Books on the top row of our library bay need a cover against dust. Nothing is stored on it, so it carries only itself, and cleaners wipe it with damp cloths. We make 2,000 a year.

Take x from the bay's middle and y forward from the posts' front faces. Two steel brackets, 2 mm thick, stand at x = ±446 to ±448. They run from the posts to y = 222.5, and reach up to 84 mm below the cover, but at their front ends only to 25 mm below its top. Each has a flat lip directly under the cover, reaching inboard to x = ±426, from y = 19 to 207. The lips have 6 mm holes at x = ±435, y = 38 and 188, for M5 fixings done up from below.

The cover should hide the brackets' front ends and reach over books 200 mm deep. It may not pass x = ±475 or y = 250.

The top must wipe clean, so no screw head may stand on it. Four M5 self-clinching studs are pressed flush into 5 mm holes before coating, and nuts go on from below.

The cover is a pan of 1.2 mm DC01, 899.2 x 222 mm, folded down 25 mm on all four sides. The long edges have 14 mm returns that stiffen them and stop 3 mm short of the brackets' lips.

Its ends hang outside the brackets with 0.4 mm of play, which hides the brackets' upper edges from the side. The front edge passes 0.3 mm ahead of them. Where the returns stop, its lower corners are cut back by 2.4 mm, which alone would leave the lowest 2.4 mm of each bracket's front end in sight. So a flat tab 5.8 mm wide fills each corner down to the full 25 mm, in front of the bracket. A 1.2 mm slit parts it from the return, so that it stays flat when the return is folded. At the rear, a 4.5 mm notch at each end lets the bracket through to its post.

At 2,000 a year the blank is laser-cut, which needs no die, and folded on the brake. Corner reliefs reach 0.8 mm past the bends so that the folds don't tear.

The model, in CadQuery:

```python
"""Canopy. The origin is the middle of its top, at the brief's y = 113; here y runs to the rear, against the brief's."""

import cadquery as cq

WIDTH = 950
SIDES = (-1, 1)  # left, right
TUBE_W = 40
POST_X = (WIDTH - TUBE_W) / 2
SLOT_ROWS = 16
HOOK_X = POST_X - SLOT_ROWS / 2  # the inner row, on which the brackets are centred
SHEET = 1.2  # thickness and inside bend radius
RELIEF = 0.8  # corner reliefs reach so far past a bend
SHELF_D = 222
SHELF_EDGE = 25
SHELF_RETURN, SETBACK = 14, 7  # turned in under both long edges, and stopping short of the ends
ARM_T, ARM_PLAY = 2, 0.4  # thickness, and room inside the canopy's ends
PIN_D = 5
PIN_INSET = 12
PIN_SPAN = 150
CANOPY_L = 2 * (HOOK_X + ARM_T / 2 + ARM_PLAY + SHEET)
CANOPY_NOTCH = 4.5  # lets a bracket through the rear edge
TAB_SLIT = 1.2  # parts a front tab from the return's fold
TAB_W = SETBACK - TAB_SLIT  # hides a bracket's lower front corner
PINS = [(s * (HOOK_X - PIN_INSET), k * PIN_SPAN / 2) for s in SIDES for k in (-1, 1)]  # from the canopy's middle


def channel(plane, width, depth, reach, lip=0):
    """A folded sheet, open downward, its outer face on z = 0, reaching equally far to both sides of the plane."""
    height = depth if lip else depth + 2 * SHEET
    middle = cq.Workplane(plane, origin=(0, 0, -height / 2))
    outer = cq.Sketch().rect(width, height).vertices().fillet(2 * SHEET)
    inner = cq.Sketch().rect(width - 2 * SHEET, height - 2 * SHEET).vertices().fillet(SHEET)
    opening = cq.Workplane(plane, origin=(0, 0, -height)).rect(width - 2 * lip, 4 * SHEET)
    return (
        middle.placeSketch(outer)
        .extrude(reach, both=True)
        .cut(middle.placeSketch(inner).extrude(reach, both=True, combine=False))
        .cut(opening.extrude(reach, both=True))
    )


def pan(length, end, sill):
    """A shelf or canopy, folded down on all four sides; the long edges are cut back at their lower corners, up to sill."""
    bend = 2 * SHEET
    ends = cq.Workplane("XY").rarray(length, 1, 2, 1)
    lower_ends = cq.Workplane("XY", origin=(0, 0, -SHELF_EDGE)).rarray(length, 1, 2, 1)
    return (
        channel("YZ", SHELF_D, SHELF_EDGE, length / 2, SHELF_RETURN)
        .cut(ends.box(2 * bend, SHELF_D, 2 * (bend + RELIEF)))
        .cut(lower_ends.box(2 * SETBACK, SHELF_D, 2 * sill))
        .union(channel("XZ", length, end, SHELF_D / 2 - bend))
    )


notches = (
    cq.Workplane("XY", origin=(0, SHELF_D / 2 - SHEET, 0))
    .rarray(CANOPY_L, 1, 2, 1)
    .rect(2 * CANOPY_NOTCH, 2 * SHEET)
    .extrude(-SHELF_EDGE)
)
pin_holes = cq.Workplane("XY").pushPoints(PINS).circle(PIN_D / 2).extrude(-SHEET)

# The front edge's lower corners, filled again beyond the returns
front = cq.Workplane("XY", origin=(0, (SHEET - SHELF_D) / 2, -SHELF_EDGE))
tabs = front.rarray(CANOPY_L - TAB_W, 1, 2, 1).rect(TAB_W, SHEET).extrude(2 * SHEET)
slits = (
    front.rarray(CANOPY_L - 2 * SETBACK + TAB_SLIT, 1, 2, 1)
    .rect(TAB_SLIT, 2 * SHEET)
    .extrude(2 * SHEET + RELIEF)
)

canopy = pan(CANOPY_L, SHELF_EDGE, 2 * SHEET).cut(notches).cut(pin_holes).union(tabs).cut(slits)

result = canopy
```
